A dish-handling machine keeps Petri dishes in upright stacks, each guided by four rods. Design the rod.

- Each stack holds 22 dishes at 17.3 mm. Lids are 90 mm across and need at least 1.5 mm of play all round.
- The rod's axis is 51 mm from the stack's axis.
- It stands on a 6 mm base plate, whose hole is countersunk from below for an M4 × 12 screw.
- A 3 mm tie bar lies against its side, with an M3 × 10 screw 280 mm above the plate.
- Nothing may stand higher than 410 mm above the plate.
- Dishes are lowered in from above, sometimes slightly off centre, with about 2 N of side push.
- The machine can press a hand onto the rod's end with 60 N; 200 N/cm² are allowed.
- Rods are wiped daily. 720 are needed a year.

Twenty-two dishes stand 381 mm high, so the rod is 394 mm long and still guides the top one.

The diameter is caught between two limits. The hand needs at least 60 / 200 = 0.3 cm², or 6.2 mm. The lid's play allows 2 × (51 − 46.5) = 9 mm. Bright bar of 8 mm fits between: it gives 119 N/cm² and 2 mm of play. A side push of 2 N at the tip bends it by 2 × 394³ / (3 × 193,000 × 201) = 1.05 mm, which stays within that play.

The top is a full dome of 4 mm radius. It leads a dish in and has no edge to cut a hand.

Stainless 303 stands the wiping and turns well. Only the ends are turned, in a collet. The foot has an M4 thread 9 mm deep, where the screw needs 6. An M3 thread goes right through at 280 mm for the tie bar.

The model, in CadQuery:

```python
"""Tall rod."""

import math
import cadquery as cq

ROD_D = 8
TALL_ROD_L = 394
TIE_Z = 280
PITCH = {2: 0.4, 2.5: 0.45, 3: 0.5, 4: 0.7, 5: 0.8, 6: 1, 8: 1.25, 10: 1.5, 12: 1.75}


def blind_tap(d, depth):
    """A blind hole for thread Md, up from the origin, with the core drilled on to the drill's point."""
    r, core = d / 2, (d - PITCH[d]) / 2
    drilled = depth + 3 * PITCH[d]
    return (
        cq.Workplane("XZ")
        .polyline([(0, 0), (r, 0), (r, depth), (core, depth), (core, drilled), (0, drilled + 0.6 * core)])
        .close()
        .revolve(360, (0, 0), (0, 1))
    )


def make_rod(length):
    """A dome leads a dish in, and has no edge or point that could pierce a hand."""
    r = ROD_D / 2
    return (
        cq.Workplane("XZ")
        .moveTo(0, 0)
        .lineTo(r - 0.3, 0)
        .lineTo(r, 0.3)
        .lineTo(r, length - r)
        .threePointArc((r * math.sqrt(0.5), length - r + r * math.sqrt(0.5)), (0, length))
        .close()
        .revolve(360, (0, 0), (0, 1))
    )


def make_tall_rod():
    tie_hole = cq.Workplane("YZ", origin=(0, 0, TIE_Z)).circle(3 / 2).extrude(ROD_D / 2, both=True)
    return make_rod(TALL_ROD_L).cut(blind_tap(4, 9)).cut(tie_hole)


result = make_tall_rod()
```
